Under a toy dog's plush, a left body half (100,000 a year) keeps cloth and filling off the moving links; x runs outward from its joint with the right half, and positions are y/z in mm, y backward and z up from the floor under the front leg. The plush outside spans y −41 to 131 and z 47 to 130, 54 out at the shoulder, and legs pass below z 72 at y 0 ± 19 and 92 ± 21, the neck at the top, the tail at 112/119. It screws to a gearbox at x 12, in round collars of 8.6, 8.2 and 8.6 mm at −17/84, 34/119 and 97/97, and to a battery box at 46/56.5, x 28.6, whose wing (z 54 to 55.6, y 28 to 64, out to x 27.4) rests on it; it carries a 27 mm speaker at 54/103 and, at 34/89, a leash's 8 mm square flange with a 6 mm neck, pulled outward with 70 N.

The outside follows the plush 2 mm below its surface, so the cloth lies smoothly over it. A 2 mm ABS moulding gives that shape in one piece, drawn straight off sideways. Edges of the leg, neck and tail openings lean 3 degrees, because the mould's steel shuts on steel there.

Three hollow 8.1 mm bosses reach in to the gearbox and hide the screws. The middle one fits its collar within 0.1 mm and locates the shell. The outer two have 0.5 mm, which absorbs shrinkage. Three ribs carry the battery box's wing from below, two more hold it fore and aft, and a short screw keeps the lower edge from spreading off it.

The leash's flange lies in a square pocket on the inside, so a pull seats it against the wall and its cord can't turn. A screw beside it only stops it from being pushed in. The speaker sits in a ring with seven 3 mm sound holes, and forks on the wall take the leash's wires. These are 0.7 mm thick and lie loose in the 1.08 mm slots, so a dab of hot glue in each fork holds them.

The model, in CadQuery:

```python
"""Left shell."""

import math
import cadquery as cq

BELLY_Z, SEAM_Z = 47, 72
TRACK = 36  # from the middle to each leg
HIP_Y = 92
FRONT_LIMB, HIND_LIMB = (18, 19), (16, 21)  # half width and half depth at the seam
ALLOWANCE = 5
HEAD_CENTRE, HEAD_PITCH = (0, -15, 177), 15
HEAD_PLACE = cq.Location(HEAD_CENTRE, (1, 0, 0), HEAD_PITCH)
NECK_R = 42
NECK_Y = 5
NECK_FOOT = -55
TAIL_Y, TAIL_Z, TAIL_LEAN, TAIL_R = 112, 119, 30, 13
TAIL_PLACE = cq.Location((0, TAIL_Y, TAIL_Z), (1, 0, 0), -TAIL_LEAN)
TRUNK = [  # at, wide, deep, high, plan, rise, lean
    ((0, 45, 83), 45, (82, 86), (39, 47), 3, 2.6, 0),  # barrel
    ((0, -8, 84), 33, (33, 30), (39, 40), 2.2, 2.3, 0),  # breast
    ((HEAD_PLACE * cq.Location((0, NECK_Y, NECK_FOOT - 6))).toTuple()[0], NECK_R, (NECK_R, NECK_R), (26, 16), 2, 6, HEAD_PITCH),  # neck
    *((((side * TRACK, y, SEAM_Z), wide, (deep, deep), (14, high), 2, 2.4, 0))  # shoulders and haunches
      for side in (1, -1) for y, (wide, deep), high in ((0, FRONT_LIMB, 43), (HIP_Y, HIND_LIMB, 38))),
]
BLEND, SPINE, RINGS, SPOKES = 6, ((0, 0, 90), (0, 92, 88)), 56, 56
SIDE = cq.Plane.named("YZ")
WALL = 1.6
DRAFT = 1
SHUT_OFF = 3  # the lean of an opening's edge, where steel shuts on steel
ROOT_R = 0.5
PILOT_D = 1.85
CLEAR_D = 2.6
WELL_D = 5.2
BOSS_D = 5
SCREW_LONG = 8


def polar(origin, length, angle):
    return origin[0] + length * math.cos(math.radians(angle)), origin[1] + length * math.sin(math.radians(angle))


CASE_HALF = 12
SHELL_SCREWS = [(-17, 84), (34, 119), (97, 97)]
SHELL_BOSS_D = 8.1
WIRE_D = 1
BAY_Y, BAY = 46, (45.6, 56, 15.2)
WING_HALF = 18
WING_Z = 54
BOX_SCREW, BOX_BOSS_X, BOX_SCREW_X = (BAY_Y, WING_Z + BOSS_D / 2), 28.6, 29.9  # a screw ties each shell to the box, so that its ribs stay under the wing
SHELL_DEPTH, SHELL_WALL = 2, 2
SHELL_WELLS = [*((at, CASE_HALF, CASE_HALF + WALL) for at in SHELL_SCREWS), (BOX_SCREW, BOX_BOSS_X, BOX_SCREW_X)]
GATE_SINK = 1.2  # the gate lies on a flat at the rump, clear of the plush
SPEAKER_AT = (54, 103)
SPEAKER_D = 27
SPEAKER_X = 29
SPEAKER_EARS = 16.6
LEASH_AT = (34, 89)
GROMMET_D = 6
GROMMET_X = 35
GROMMET_FLANGE, GROMMET_THICK = 8, 3  # square, so that the cord can't turn
LEASH_X, LEASH_SCREW = GROMMET_X - GROMMET_THICK, polar(LEASH_AT, 6.5, 180)
LEASH_CLIPS = [((47, 85), 0), ((66, 85), 10), ((79, 99), 90)]  # forks on the shell, and the way that the wires run through each
WIRE_CLIP_X, WIRE_CLIP_DEEP = 34.5, 4


def flow(a, b, blend):
    """The lesser of two distances, rounded over where they come within blend of each other."""
    near = max(blend - abs(a - b), 0)
    return min(a, b) - near * near / (4 * blend)


def outside(x, y, z):
    """About how far a point lies outside the trunk."""
    least = math.inf
    for (cx, cy, cz), wide, deep, high, plan, rise, lean in TRUNK:
        u, v, w = x - cx, y - cy, z - cz
        if lean:
            c, s = math.cos(math.radians(lean)), math.sin(math.radians(lean))
            v, w = v * c + w * s, w * c - v * s
        size = ((abs(u / wide) ** plan + abs(v / deep[v > 0]) ** plan) ** (rise / plan) + abs(w / high[w > 0]) ** rise) ** (1 / rise)
        least = flow(least, math.hypot(u, v, w) * (1 - 1 / size) if size else -wide, BLEND)
    return -flow(-least, z - BELLY_Z, 4)


def normal(p):
    steps = cq.Vector(0.5, 0, 0), cq.Vector(0, 0.5, 0), cq.Vector(0, 0, 0.5)
    return cq.Vector(*(outside(*(p + step).toTuple()) - outside(*(p - step).toTuple()) for step in steps)).normalized()


def surface(start, way):
    """Where a line from a point inside leaves the trunk."""
    (x, y, z), (u, v, w) = cq.Vector(start).toTuple(), cq.Vector(way).normalized().toTuple()
    run = step = 64
    while step > 0.002:
        step /= 2
        run += step if outside(x + run * u, y + run * v, z + run * w) < 0 else -step
    return cq.Vector(x + run * u, y + run * v, z + run * w)


def meridians():
    """Points and normals at even steps from one end of the spine to the other, on each spoke."""
    a, b = (cq.Vector(end) for end in SPINE)
    along, across = (b - a).normalized(), cq.Vector(1, 0, 0)
    lines = []
    for spoke in range(SPOKES):
        turn = 2 * math.pi * (spoke + 0.5) / SPOKES
        out = across * math.sin(turn) - across.cross(along) * math.cos(turn)

        def point(t):  # 0 to 1 fans out from the first end, 1 to 2 runs along the spine, 2 to 3 closes the other end
            fan = math.pi / 2 * (min(t, 1) + max(t - 2, 0))
            return surface(a + (b - a) * min(max(t - 1, 0), 1), out * math.sin(fan) - along * math.cos(fan))

        marks = [0.04 + 2.92 * k / 60 for k in range(61)]
        fine = [point(t) for t in marks]
        run = [0]
        for p, q in zip(fine, fine[1:]):
            run.append(run[-1] + (q - p).Length)
        line = []
        for ring in range(RINGS):
            s = run[-1] * ring / (RINGS - 1)
            k = min(sum(r <= s for r in run), 60) - 1
            p = point(marks[k] + (marks[k + 1] - marks[k]) * (s - run[k]) / (run[k + 1] - run[k]))
            line.append((p, normal(p)))
        lines.append(line)
    return lines


def lofted(rings):
    """A solid through rings of points; the two small end rings are laid flat."""
    count = len(rings[0])
    for end in (0, -1):
        ring, quarter = rings[end], count // 4
        middle = sum(ring, cq.Vector(0, 0, 0)) * (1 / count)
        way = (ring[0] - ring[2 * quarter]).cross(ring[quarter] - ring[3 * quarter]).normalized()
        rings[end] = [p - way * (p - middle).dot(way) for p in ring]

    def half(ring, first):
        points = [ring[(first + k) % count] for k in range(-1, count // 2 + 2)]
        tangents = [(points[2] - points[0]) * 0.5, (points[-1] - points[-3]) * 0.5]
        return cq.Edge.makeSpline(points[1:-1], tangents=tangents, parameters=list(range(count // 2 + 1)), scale=False)

    return cq.Solid.makeLoft([cq.Wire.assembleEdges([half(ring, 0), half(ring, count // 2)]) for ring in rings])


MERIDIANS = meridians()


def stuffed(depth):
    """The solid that lies `depth` under the trunk's surface."""
    return lofted([[p - n * depth for p, n in ring] for ring in zip(*MERIDIANS)])


FAR, REACH = 400, 100


def boss(at, d, z0, z1, plane=SIDE, draft=DRAFT / 2):
    """A round boss or cored hole, d across at z0 and drafted toward z1."""
    foot, high = cq.Plane(plane.toWorldCoords((*at, z0)), plane.xDir, plane.zDir * math.copysign(1, z1 - z0)), abs(z1 - z0)
    if draft:
        solid = cq.Solid.makeCone(d / 2, d / 2 - high * math.tan(math.radians(draft)), high)
    else:
        solid = cq.Solid.makeCylinder(d / 2, high)
    return solid.moved(cq.Location(foot))


def seat(at, d, z0, z1, plane=SIDE):
    """A pin, or a short seat, which has no draft."""
    return boss(at, d, z0, z1, plane, 0)


def pilot(at, mouth, floor, plane=SIDE):
    """The hole in which a screw forms its thread."""
    return boss(at, PILOT_D + 0.05, mouth, floor, plane)


def rib(xs, ys, z0, z1, plane=SIDE, draft=DRAFT / 2):
    """A rib or pocket between two xs and two ys at z0, drafted toward z1."""
    (x0, x1), (y0, y1), way, lean = sorted(xs), sorted(ys), math.copysign(1, z1 - z0), abs(z1 - z0) * math.tan(math.radians(draft))
    foot = cq.Plane(plane.toWorldCoords((x0, y1 if way > 0 else y0, z0)), plane.xDir, plane.yDir * -way)
    wedge = cq.Solid.makeWedge(x1 - x0, abs(z1 - z0), y1 - y0, lean, lean, x1 - x0 - lean, y1 - y0 - lean)
    return wedge.moved(cq.Location(foot))


def opening(xs, ys, z0, z1, plane=SIDE):
    """An opening whose edges lean, since the mould's halves shut on each other there. It has its size at z1, and widens toward the parting at z0."""
    more = abs(z1 - z0) * math.tan(math.radians(SHUT_OFF))
    return rib(*((min(ends) - more, max(ends) + more) for ends in (xs, ys)), z0, z1, plane, SHUT_OFF)


def about(middle, half):
    return middle - half, middle + half


def shell_openings():
    """Where the left shell is cut away: at the neck, the tail, the legs and the battery box."""
    legs = [opening(about(y, deep + 0.5), (0, SEAM_Z), -1, 70) for y, (_, deep) in ((0, FRONT_LIMB), (HIP_Y, HIND_LIMB))]
    neck = opening(about(NECK_Y, 80), (NECK_FOOT - ALLOWANCE + 1, 0), -1, 70, cq.Plane(HEAD_PLACE * cq.Location(SIDE)))
    tail = opening(about(0, TAIL_R - 3), (-TAIL_R, TAIL_R), -1, TAIL_R - 3, cq.Plane(TAIL_PLACE * cq.Location(SIDE)))
    return [*legs, neck, tail, rib((0, HIP_Y), (0, WING_Z + 5), -1, BAY[0] / 2 + WALL + 0.1)]


def shell_gate():
    """The middle of the rump's flat, on the seam of the shells."""
    return surface(TRUNK[0][0], (0, 1, 0)) - cq.Vector(0, SHELL_DEPTH + GATE_SINK, 0)


def rump_flat(wall=0):
    """What the flat takes off the rump, or the wall behind it."""
    gate = shell_gate()
    return rib((gate.y - wall, gate.y + 2 * SHELL_WALL), about(gate.z, REACH / 4), 0, REACH / 3, draft=-DRAFT)


far = 60
lip = SPEAKER_X - 2
ears = [polar(SPEAKER_AT, SPEAKER_EARS, angle) for angle in (0, 180)]
inside = [boss(at, SHELL_BOSS_D, foot, far, draft=-DRAFT / 2) for at, foot, _ in SHELL_WELLS]
inside += [rib(about(BAY_Y + y, 0.8), (BELLY_Z, WING_Z - 0.05), BAY[0] / 2 + WALL + 0.1, far, draft=-DRAFT / 2) for y in (-12, 0, 12)]
inside += [rib(about(BAY_Y + way * (WING_HALF + 0.9), 0.8), (BELLY_Z, WING_Z + WALL), BAY[0] / 2 + WALL + 0.1, far, draft=-DRAFT / 2) for way in (1, -1)]
holes = [hole for at, foot, floor in SHELL_WELLS for hole in (boss(at, WELL_D, floor, far, draft=-DRAFT / 2), seat(at, CLEAR_D, foot, floor))]
for at, way in LEASH_CLIPS:
    fork = cq.Plane(cq.Location(SIDE) * cq.Location((*at, 0), (0, 0, 1), way))
    inside += [rib(about(0, 1), about(0, WIRE_D / 2 + 1.3), WIRE_CLIP_X, far, fork, -DRAFT / 2)]
    holes += [rib(about(0, 2), about(0, WIRE_D / 2 + 0.04), WIRE_CLIP_X, WIRE_CLIP_X + WIRE_CLIP_DEEP, fork)]
inside += [
    boss(SPEAKER_AT, SPEAKER_D + 2.8, lip, far, draft=-DRAFT).cut(boss(SPEAKER_AT, SPEAKER_D - 2, lip, far, draft=DRAFT)),
    *(boss(at, BOSS_D, lip, far, draft=-DRAFT / 2) for at in ears),
    rib(*(about(middle, GROMMET_FLANGE / 2 + 1.4) for middle in LEASH_AT), LEASH_X, far, draft=-DRAFT / 2),
    boss(LEASH_SCREW, BOSS_D, LEASH_X, far, draft=-DRAFT / 2),
]
holes += [
    boss(SPEAKER_AT, SPEAKER_D + 0.2, SPEAKER_X, lip, draft=-DRAFT),
    boss(LEASH_AT, GROMMET_D - 0.04, GROMMET_X, far),
    *(pilot(at, lip, lip + SCREW_LONG + 3) for at in ears),
    rib(*(about(middle, GROMMET_FLANGE / 2 + 0.08) for middle in LEASH_AT), LEASH_X, GROMMET_X),
    pilot(LEASH_SCREW, LEASH_X, LEASH_X + SCREW_LONG + 0.8),
    *(seat(at, 3, SPEAKER_X, far) for at in [SPEAKER_AT] + [polar(SPEAKER_AT, 6, 60 * k) for k in range(6)]),
]

fittings = (
    cq.Workplane(obj=inside[0])
    .union(cq.Workplane().newObject([*inside[1:], rump_flat(SHELL_WALL)]))
    .intersect(cq.Workplane(obj=stuffed(SHELL_DEPTH + SHELL_WALL / 2)))
)
shell = (
    cq.Workplane(obj=stuffed(SHELL_DEPTH))
    .cut(cq.Workplane(obj=stuffed(SHELL_DEPTH + SHELL_WALL)))
    .intersect(cq.Workplane("YZ").rect(FAR, FAR).extrude(FAR))
    .cut(cq.Workplane().newObject(shell_openings()))
    .union(fittings)
)

# the edges along which bosses and ribs stand on the wall, and the corner within the speaker's ring
roots = [edge for face in shell.faces("%BSPLINE").vals() for wire in face.innerWires() for edge in wire.Edges()]
in_ring = [edge for edge in shell.edges("%BSPLINE").vals()
           if math.dist(edge.positionAt(0.5).toTuple()[1:], SPEAKER_AT) < SPEAKER_D / 2]
shell = shell.newObject(roots + in_ring).fillet(ROOT_R)

result = shell.cut(cq.Workplane().newObject([*holes, rump_flat()]))
```
